- Job: the backbone of a small filming quadcopter; all else hangs on it. 20,000 a year.
- Datum: middle of the rotor square, on the floor; x forward, z up, mm.
- Motors hang at (±31.8, ±31.8), faces at z 31.6: three M1.4 screws on a 6.6 circle. A 3.2 mm clip turns in the first 0.3 mm above each face; the shaft rises 1.3.
- Propeller guard: four 5 mm bosses on the x and y axes, 29.3 out, tops at z 26.6, for 1.6 mm screws from above.
- Circuit board: four M2 screws on the same axes, 18.0 out; its soft mounts end at z 31.
- Video unit, 32.5 x 30.5, from z 36 to 50.5. Its lid rests at z 50.5, with cross screws at x ±19.3, z 49.5.
- Camera, 20 wide: M2 pivot at x 33.8, z 47.8; second screw 5.5 below, level to 20° nose up.
- Two 4 mm antenna sleeves behind, rising 25°, splayed 23.5°.
- Loads: 1.1 N up at each motor, 35 N down on the lid. From 0 °C.

So many interfaces in one light piece call for injection-moulded polycarbonate, which is tough at 0 °C. The mould parts flat through the arms at z 31.8, and a slide a side forms the cross holes.

Each arm is 4.1 x 2.4 mm. Alone over 30 mm it would rise 0.9 mm under 1.1 N, so a 1.45 mm strut runs from the motor pad up to the post, and a 1.25 mm blade to the side boss.

The walls are 2.2 mm thick at the parting and taper by 0.6 degrees a face, which leaves 20.2 mm between the cheeks at the camera's pivot. The 2.2 mm pivot hole lets the screw clamp the camera. The curved slot gives 27 degrees nose up.

Under each pad, a 3.9 mm recess 0.6 mm deep lets the clip turn free. Each antenna channel has a slit cradle that pinches the sleeve by 0.2 mm. A bar ties the rear posts together.

The part in build123d (millimetres):

```python
"""Main frame."""

import math
from functools import cache
from build123d import *

WHEELBASE = 90
ROTOR = WHEELBASE / 2 / math.sqrt(2)  # a rotor's distance from both middle planes
DRAFT, WALL_DRAFT = 1, 0.6
SIDES = (1, -1)
BOSS_AT, BOSS_SPLIT = 29.3, 26.6  # the four bosses where frame and guard meet
M14_PILOT = 1.1
M14_CLEAR = 1.5
M16_CLEAR = 1.8
M2_CLEAR = 2.2
FRAME_PARTING = 31.8
PAD_BOTTOM, PAD_TOP = 31.6, 34
MOTOR_PCD, ARM_ANGLE = 6.6, 33  # three M1.4 on 6.6: the mount of 1102 and 1003 motors
PAD_TIP, PAD_SIDE, PAD_RELIEF_D, PAD_SINK_D, PAD_SINK = 5.1, 3.9, 3.2, 2.7, 1.1
CLIP_ROOM_D, CLIP_ROOM = 3.9, 0.6  # under each pad, so that the shaft's clip turns free
ARM_W, ARM_ROOT = 4.1, (6, 11)
DECK_HALF, DECK_EDGE, LEDGE_W, LEDGE_H = 7, 17, 1, 0.9
BOSS_D, BOSS_TOP, BOSS_FLOOR, BOSS_BLEND, RIB_BLEND = 5.4, 32.1, 1.6, 1, 0.4
BOSS_BORE = 3.1  # narrower below its mouth, so that the wall fills
BLADE_T, BLADE_END = 1.25, (28, 33.4)
RIB_END = (9.2, 19.6)
STRUT_T, STRUT_ROOT, STRUT_FOOT, STRUT_LOW, STRUT_HIGH = 1.45, (21.2, 11.5), (29.9, 27.6), 40.3, 46.1
STRUT_HEAD, STRUT_R = 1.2, 0.4
WALL_Y, WALL_T = 11.05, 2.2  # 20 mm between the cheeks: the bay of 19 and 20 mm cameras
RAIL_BOTTOM, RAIL_TOP, POST_X, POST_TOP, TAIL_X = 31.4, 35.4, 16.6, 50.5, -24.8
POST_STEP, POST_BEVEL = 17.6, 0.6  # the video plate lies on the posts' tops as far as the step
YOKE_FRONT, YOKE_REAR = [(-POST_STEP, 9.6), (-18, 6.6), (-21.1, 3.9)], [(-21.4, 6.5), (-23.1, 4.8)]  # half of the bar that joins the rear posts
GUSSET = 1.2
CHEEK_CHIN, CHEEK_NOSE, CHEEK_BROW, CHEEK_CROWN = (27.6, 29.9), (43, 42), (37.8, 53.5), (27, 53.8)
CHEEK_BEVEL = 0.5
PIVOT_X, PIVOT_Z = 33.8, 47.8
SLOT_R, SLOT_W, SLOT_FROM, SLOT_SWEEP = 5.5, 2.1, -96, 33  # for the camera's second M2 screw
CROSS_X, CROSS_Z = 19.3, 49.5  # the video plate's screws
WEB_T, WEB_FRONT, WEB_REAR = 1.4, 25.4, -23.2
BOARD_PITCH = 25.5  # whoop board pattern, set on its corner
SEAT_AT = BOARD_PITCH / math.sqrt(2)
SEAT_D, SIDE_SEAT_D, SEAT_BOTTOM, SEAT_FLOOR, SEAT_SINK_D = 4.2, 5.6, 31, 33.5, 3.9
TIE_W, TIE_END = 2.2, 13.8
HOLDER_AT, HOLDER_Z, HOLDER_YAW, HOLDER_PITCH = (-27, 7.8), 47.3, 23.5, 25
HOLDER_SECTION = [(-3.6, 0), (-2.9, 2.8), (0, 4.3), (3.2, 2.8), (4.2, 0), (3, -2.8), (0, -3.9), (-2.9, -2.6)]
HOLDER_BORE, HOLDER_ROOT, HOLDER_END, HOLDER_TIP = 4.2, -1.4, 11.7, 16.3
WINDOW_FROM, WINDOW_TO, WINDOW_R, INNER_RIM, OUTER_RIM = 2, 9, 0.9, 1.3, 2.6
CRADLE_FROM, CRADLE_TO, CLAW_TO, CRADLE_SLIT = 2.4, 8.6, 6.2, 1.2  # the cradle is shorter than the window, for the mould's slanted shut-offs
CRADLE_LIFT = 0.4  # it stands that far into the bore, and its claw pinches a 4 mm sleeve by 0.2 against the straps
KEEL_EDGE = [(-0.8, FRAME_PARTING), (3.1, 42.3), (3.4, 43.8), (7.7, 46.8), (9.6, 51.8)]
KEEL_IN, KEEL_OUT, KEEL_LEAN = 3, 4.8, 1.5
PLATE_TOP = 52


def slope(degrees):
    return math.tan(math.radians(degrees))


def polar(radius, degrees):
    return radius * math.cos(math.radians(degrees)), radius * math.sin(math.radians(degrees))


def both_ways(half):
    """A whole outline from the half that lies at positive first coordinates."""
    return [*half, *((-a, b) for a, b in reversed(half))]


def both_sides(half):
    """A whole outline from the half that lies at positive second coordinates."""
    return [*half, *((a, -b) for a, b in reversed(half))]


def upright(start, end):
    """The upright plane through two points of the plan; its x runs from the first to the second."""
    way = Vector(end[0] - start[0], end[1] - start[1]).normalized()
    return Plane((*start, 0), x_dir=way, z_dir=(way.Y, -way.X, 0))


def outline(points, radius=0):
    """A polygon with rounded corners."""
    with BuildSketch() as sketch:
        Polygon(*points, align=None)
        if radius:
            fillet(sketch.vertices(), radius)
    return sketch.sketch


def web(plane, profile, thick, parting, draft=DRAFT):
    """An upright wall with that profile, thickest at the mould's parting and drafted both ways from it."""
    box = profile.bounding_box()
    heights = sorted({min(box.min.Y - 1, parting), parting, max(box.max.Y + 1, parting)})
    with BuildPart() as wall:
        extrude(plane * profile, amount=thick, both=True)
        with BuildSketch(Plane(plane.origin, x_dir=-plane.z_dir, z_dir=plane.x_dir)):
            Polygon(*both_ways([(thick / 2 - abs(z - parting) * slope(draft), z) for z in heights]), align=None)
        extrude(amount=2 * WHEELBASE, both=True, mode=Mode.INTERSECT)
    return wall.part


def turned(profile):
    """A solid of revolution about z from (radius, z) points."""
    with BuildPart() as solid:
        with BuildSketch(Plane.XZ):
            Polygon(*profile, align=None)
        revolve(axis=Axis.Z)
    return solid.part


def boss(diameter, bottom, parting, top):
    """A round boss, drafted both ways from the parting."""
    return turned([(0, bottom), *((diameter / 2 - abs(z - parting) * slope(DRAFT), z) for z in (bottom, parting, top)), (0, top)])


def truss():
    """The front left quarter of the truss: pad, arm, side blade, rib and sloping strut."""
    pad_frame = Plane((ROTOR, ROTOR, PAD_BOTTOM), x_dir=polar(1, ARM_ANGLE) + (0,), z_dir=(0, 0, 1))
    arm_length = (ROTOR - ARM_ROOT[0] / 2) / math.cos(math.radians(ARM_ANGLE))
    with BuildPart() as quarter:
        with BuildSketch(pad_frame):
            RegularPolygon(PAD_SIDE, 3, major_radius=False)
            RegularPolygon(PAD_TIP, 3, major_radius=False, rotation=60, mode=Mode.INTERSECT)
            fillet(vertices(), 0.8)
            Rectangle(arm_length, ARM_W, align=(Align.MAX, Align.CENTER))
        extrude(amount=PAD_TOP - PAD_BOTTOM, taper=DRAFT)
        chamfer(faces().sort_by(Axis.Z)[-1].edges(), 0.2)
        for end, lead in ((BLADE_END, 2.4), (RIB_END, 2.4)):
            length = math.dist((0, BOSS_AT), end)
            profile = [(0, BOSS_SPLIT + 0.1), (lead, BOSS_SPLIT + 0.1), (length - 1, PAD_BOTTOM), (length, PAD_BOTTOM), (length, PAD_TOP - 0.1), (length - 1, PAD_TOP - 0.1), (lead, BOSS_TOP - 0.1), (0, BOSS_TOP - 0.1)]
            add(web(upright((0, BOSS_AT), end), outline(profile), BLADE_T, FRAME_PARTING))
        length = math.dist(STRUT_ROOT, STRUT_FOOT)
        profile = [(0, STRUT_LOW), (length - 0.5, PAD_BOTTOM), (length + 0.5, PAD_BOTTOM), (length + 0.5, PAD_TOP - 0.3), (STRUT_HEAD, STRUT_HIGH), (0, STRUT_HIGH)]
        with BuildPart() as strut:
            add(web(upright(STRUT_ROOT, STRUT_FOOT), outline(profile), STRUT_T, FRAME_PARTING, WALL_DRAFT))
            fillet(strut.edges().filter_by(lambda e: e.center().Z > (STRUT_LOW + PAD_TOP) / 2 and e.length > STRUT_T - 0.27 and abs(e.tangent_at(0).Z) < 0.9), STRUT_R)
        # tie from the rail to the front board seat
        add(web(upright((SEAT_AT, 0), (TIE_END, WALL_Y)), outline([(0, SEAT_BOTTOM + 0.2), (math.hypot(SEAT_AT - TIE_END, WALL_Y), SEAT_BOTTOM + 0.2), (math.hypot(SEAT_AT - TIE_END, WALL_Y), SEAT_FLOOR - 0.1), (0, SEAT_FLOOR - 0.1)]), TIE_W, FRAME_PARTING))
        # the motor's relief and its three sunk screws
        with Locations(Plane(pad_frame.origin + (0, 0, PAD_TOP - PAD_BOTTOM), x_dir=pad_frame.x_dir, z_dir=(0, 0, 1))):
            Hole(PAD_RELIEF_D / 2, 3)
            with PolarLocations(MOTOR_PCD / 2, 3):
                CounterBoreHole(M14_CLEAR / 2, PAD_SINK_D / 2, PAD_SINK, 3)
        with BuildSketch(pad_frame):
            Circle(CLIP_ROOM_D / 2)
        extrude(amount=CLIP_ROOM, mode=Mode.SUBTRACT)
    return quarter.part


def side_wall():
    """The left wall: a rail between two posts, the front one grown into the camera's cheek."""
    with BuildSketch() as profile:
        with BuildLine():
            Polyline((POST_STEP, PLATE_TOP), (POST_STEP, POST_TOP), (POST_X, POST_TOP), (POST_X - 0.2, RAIL_TOP), (0.2 - POST_X, RAIL_TOP), (-POST_X, POST_TOP), (-POST_STEP, POST_TOP),
                     (-POST_STEP, PLATE_TOP), (YOKE_REAR[0][0], PLATE_TOP), (TAIL_X + 0.2, 49.2), (TAIL_X, FRAME_PARTING),
                     (TAIL_X + 0.1, BOSS_SPLIT), (-20.3, BOSS_SPLIT), (-POST_X, RAIL_BOTTOM), (POST_X + 0.4, RAIL_BOTTOM), (21, BOSS_SPLIT), (CHEEK_CHIN[0] - 0.6, BOSS_SPLIT), CHEEK_CHIN, CHEEK_NOSE, CHEEK_BROW)
            ThreePointArc(CHEEK_BROW, CHEEK_CROWN, (POST_STEP, PLATE_TOP))
        make_face()
        fillet([v for v in profile.vertices() if abs(v.Y - RAIL_TOP) < 0.01 or v.X > PIVOT_X or v.Y < RAIL_BOTTOM + 0.01 and abs(v.X) < 22], 1)
    with BuildPart() as wall:
        add(web(upright((0, WALL_Y), (1, WALL_Y)), profile.sketch, WALL_T, FRAME_PARTING, WALL_DRAFT))
        cheek = wall.faces().filter_by(lambda f: f.normal_at().Y > 0.9).sort_by(Axis.Z)[-1]
        chamfer([e for e in cheek.edges() if e.center().X > POST_X + 2 and e.center().Z > FRAME_PARTING + 1], CHEEK_BEVEL)
        cheek = wall.faces().filter_by(lambda f: f.normal_at().Y > 0.9).sort_by(Axis.Z)[-1]
        chamfer([e for e in cheek.edges() if abs(e.center().X) < POST_X and e.center().Z > RAIL_TOP - 0.1], POST_BEVEL)
    return wall.part


def yoke_plan():
    return both_sides([(YOKE_FRONT[0][0], WALL_Y), *YOKE_FRONT]), both_sides([(YOKE_REAR[0][0], WALL_Y), *YOKE_REAR])


def yoke():
    """The bar between the rear posts, with a gusset at each end that runs down the post and leans in for the core."""
    front, rear = yoke_plan()
    foot = wall_face(FRAME_PARTING, -1)
    head = foot - (POST_TOP - FRAME_PARTING) * slope(WALL_DRAFT)
    with BuildPart() as bar:
        with BuildSketch(Plane.XY.offset(POST_TOP)):
            Polygon(*front, *reversed(rear), align=None)
        extrude(amount=PLATE_TOP - POST_TOP, dir=(0, 0, 1))
        chamfer([e for e in faces().sort_by(Axis.Z)[-1].edges() if abs(e.center().Y) < foot], 0.25)
        for side in SIDES:
            with BuildPart():
                with BuildSketch(Plane.YZ):
                    Polygon(*((side * y, z) for y, z in ((WALL_Y, FRAME_PARTING), (foot, FRAME_PARTING), (head, POST_TOP - GUSSET), (head - GUSSET, POST_TOP), (WALL_Y, POST_TOP))), align=None)
                extrude(amount=-TAIL_X, both=True)
                with BuildSketch(Plane.XZ):
                    Polygon((YOKE_FRONT[0][0], POST_TOP), (YOKE_REAR[0][0], POST_TOP), (YOKE_REAR[0][0] - 1, FRAME_PARTING), (YOKE_FRONT[0][0] + 1, FRAME_PARTING), align=None)
                extrude(amount=WALL_Y, both=True, mode=Mode.INTERSECT)
    return bar.part


def holder_frame():
    """The left antenna holder's own axes: x back along it in plan, y inward, z up, origin on the floor."""
    return Plane((*HOLDER_AT, 0), x_dir=polar(1, 180 - HOLDER_YAW) + (0,), z_dir=(0, 0, 1))


def holder_axis(s):
    return HOLDER_Z + s * slope(HOLDER_PITCH)


def holder_block(start, end, inner, outer, low, high):
    """A block that rises with the holder's axis, between two stations, two widths and two heights."""
    with BuildPart() as block:
        with BuildSketch(Plane.XZ.offset(inner)):
            Polygon((start, holder_axis(start) + low), (end, holder_axis(end) + low), (end, holder_axis(end) + high), (start, holder_axis(start) + high), align=None)
        extrude(amount=outer - inner)
    return block.part


def holder():
    """A channel for a sleeve dipole: a strap over each end, a slit cradle under the middle, a keel down to the wall."""
    way, rail = Vector(1, 0, slope(HOLDER_PITCH)), HOLDER_BORE / 2 + 0.05
    across = Plane((0, 0, HOLDER_Z), x_dir=(0, 1, 0), z_dir=way)
    with BuildPart() as bore:
        with BuildSketch(across):
            Circle(HOLDER_BORE / 2)
        extrude(amount=30, both=True)
        add(holder_block(-5, HOLDER_TIP + 5, -6, 6, 0, 6), mode=Mode.INTERSECT)
    with BuildPart() as cradle:
        for along, lift in ((0, CRADLE_LIFT), (CLAW_TO - 1.5, CRADLE_LIFT), (CLAW_TO, 0), (WINDOW_TO + 3, 0)):
            with BuildSketch(across.offset(along)):
                with Locations((0, lift)):
                    Circle(HOLDER_BORE / 2)
        loft(ruled=True)
        add(holder_block(-5, HOLDER_TIP, -6, 6, -6, 0), mode=Mode.INTERSECT)
    with BuildPart() as channel:
        with BuildSketch(Plane.YZ.offset(HOLDER_ROOT)):
            Polygon(*((-w, holder_axis(HOLDER_ROOT) + h) for w, h in HOLDER_SECTION), align=None)
        extrude(amount=(HOLDER_TIP - HOLDER_ROOT) * way.length, dir=way.normalized())
        add([bore.part, cradle.part], mode=Mode.SUBTRACT)
        for room in ((WINDOW_FROM, WINDOW_TO, -rail, rail, 0, 6), (WINDOW_FROM, WINDOW_TO, 0, 6, OUTER_RIM, 6), (HOLDER_ROOT, 0, -6, rail, -6, 6), (HOLDER_END, HOLDER_TIP, -6, rail, -6, 6),
                     (HOLDER_ROOT, CRADLE_FROM, -6, 6, -6, 0), (CRADLE_TO, HOLDER_TIP, -6, 6, -6, 0), (CLAW_TO, CRADLE_TO, -6, 0, -6, 0), (CRADLE_FROM, CRADLE_TO, -CRADLE_SLIT / 2, CRADLE_SLIT / 2, -6, 0)):
            add(holder_block(*room), mode=Mode.SUBTRACT)
        # the window is deeper on the inner side, where a slim rail carries the claw
        window = outline([(s, holder_axis(s) + h) for s, h in ((WINDOW_FROM, INNER_RIM), (WINDOW_TO, INNER_RIM), (WINDOW_TO, 8), (WINDOW_FROM, 8))], WINDOW_R)
        extrude(Plane.XZ * window, amount=-6, mode=Mode.SUBTRACT)
        with BuildSketch(Plane.XZ):
            Polygon((HOLDER_TIP, holder_axis(HOLDER_TIP) + 0.9), (HOLDER_TIP, 60), (HOLDER_TIP - 3.5, 60), (HOLDER_TIP - 3.5, holder_axis(HOLDER_TIP - 3.5) + 3.4), (HOLDER_TIP - 0.6, holder_axis(HOLDER_TIP) + 2.1), align=None)
        extrude(amount=6, both=True, mode=Mode.SUBTRACT)
        with BuildPart():
            top, lean = KEEL_EDGE[-1], 22 * slope(KEEL_LEAN)
            with BuildSketch(Plane.XZ):
                Polygon(*KEEL_EDGE, (top[0], top[1] + 0.3), (HOLDER_ROOT, holder_axis(HOLDER_ROOT) + 0.3), (HOLDER_ROOT, FRAME_PARTING), align=None)
            extrude(amount=6)
            with BuildSketch(Plane.YZ):
                Polygon((-KEEL_OUT, FRAME_PARTING), (-KEEL_IN, FRAME_PARTING), (lean - KEEL_IN, FRAME_PARTING + 22), (lean - KEEL_OUT, FRAME_PARTING + 22), align=None)
            extrude(amount=20, both=True, mode=Mode.INTERSECT)
        # a buttress carries the outer rail's root down the wall's tail
        with BuildPart():
            for z, rear, front, inner in ((FRAME_PARTING, -0.8, HOLDER_ROOT - 0.3, rail - 0.2), (HOLDER_Z + 0.2, 0, HOLDER_ROOT, rail)):
                with BuildSketch(Plane.XY.offset(z)):
                    Polygon((front, -inner), (front, -KEEL_IN - 0.5), (rear, -KEEL_IN - 0.5), (rear, -inner), align=None)
            loft(ruled=True)
    return holder_frame() * channel.part


def side_holes():
    """What a side core forms in the left wall: two pilots, the pivot's clearance hole and the curved slot."""
    with BuildSketch() as holes:
        with Locations((CROSS_X, CROSS_Z), (-CROSS_X, CROSS_Z)):
            Circle(M14_PILOT / 2)
        with Locations((PIVOT_X, PIVOT_Z)):
            Circle(M2_CLEAR / 2)
        SlotArc(CenterArc((PIVOT_X, PIVOT_Z), SLOT_R, SLOT_FROM, SLOT_SWEEP, mode=Mode.PRIVATE), SLOT_W)
    return holes.sketch


def boss_bore():
    floor, r = BOSS_SPLIT + BOSS_FLOOR, BOSS_BORE / 2
    return turned([(0, BOSS_SPLIT), (M16_CLEAR / 2, BOSS_SPLIT), (M16_CLEAR / 2, floor), (r, floor), (r + 0.06, BOSS_TOP - 0.5), (r + 0.45, BOSS_TOP), (r + 0.45, PAD_TOP), (0, PAD_TOP)])


def boss_seams(frame):
    """The upright edges where blades, ribs and webs run into the four bosses."""
    near = lambda e: min(math.dist(polar(BOSS_AT, 90 * k), (e.center().X, e.center().Y)) for k in range(4)) < BOSS_D / 2 + 0.1
    return [e for e in frame.edges() if e.geom_type != GeomType.LINE and near(e) and abs(e.tangent_at(0.5).Z) > 0.95]


@cache
def make_frame():
    with BuildPart() as frame:
        add(truss())
        mirror(about=Plane.YZ)
        # the deck where two arms meet the rail, with its ledge
        with BuildSketch(Plane.XY.offset(PAD_BOTTOM)):
            Polygon(*both_ways([(DECK_HALF, WALL_Y), (DECK_HALF, DECK_EDGE - 2), (DECK_HALF - 4, DECK_EDGE)]), align=None)
        extrude(amount=PAD_TOP - PAD_BOTTOM)
        with BuildSketch(Plane.XZ.offset(-WALL_Y)):
            Polygon(*both_ways([(DECK_HALF, PAD_TOP - 1), (DECK_HALF, PAD_TOP), (DECK_HALF - 0.8, PAD_TOP + LEDGE_H)]), align=None)
        extrude(amount=-(WALL_T / 2 + LEDGE_W))
        add(side_wall())
        add(holder())
        # webs from the wall to the front and rear bosses
        for start, end in (((BOSS_AT, 0), (WEB_FRONT, WALL_Y)), ((-BOSS_AT, 0), (WEB_REAR, WALL_Y - 0.4))):
            length = math.dist(start, end)
            add(web(upright(start, end), outline([(0, BOSS_SPLIT + 0.1), (length, BOSS_SPLIT + 0.1), (length, BOSS_TOP - 0.1), (0, BOSS_TOP - 0.1)]), WEB_T, FRAME_PARTING))
        mirror(about=Plane.XZ)
        add(yoke())
        extrude(Plane.XZ * side_holes(), amount=WALL_Y + WALL_T, both=True, mode=Mode.SUBTRACT)
        # guard bosses and board seats
        with PolarLocations(BOSS_AT, 4):
            add(boss(BOSS_D, BOSS_SPLIT, FRAME_PARTING, BOSS_TOP))
            add(boss_bore(), mode=Mode.SUBTRACT)
        fillet([e for e in boss_seams(frame) if not WALL_Y < abs(e.center().Y) < BOSS_AT], BOSS_BLEND)
        fillet([e for e in boss_seams(frame) if WALL_Y < abs(e.center().Y) < BOSS_AT], RIB_BLEND)
        with Locations((SEAT_AT, 0), (-SEAT_AT, 0)):
            add(boss(SEAT_D, SEAT_BOTTOM, FRAME_PARTING, SEAT_FLOOR))
        with Locations((0, SEAT_AT), (0, -SEAT_AT)):
            add(boss(SIDE_SEAT_D, SEAT_BOTTOM, FRAME_PARTING, PAD_TOP + 0.1))
        with Locations((0, 0, PAD_TOP + 0.1)):
            with PolarLocations(SEAT_AT, 4):
                CounterBoreHole(M2_CLEAR / 2, SEAT_SINK_D / 2, PAD_TOP + 0.1 - SEAT_FLOOR, 4)
    return frame.part


def wall_face(z, side=1):
    """How far the wall's outer (1) or inner (-1) face stands from the middle at that height."""
    return WALL_Y + side * (WALL_T / 2 - (z - FRAME_PARTING) * slope(WALL_DRAFT))


result = make_frame()
```
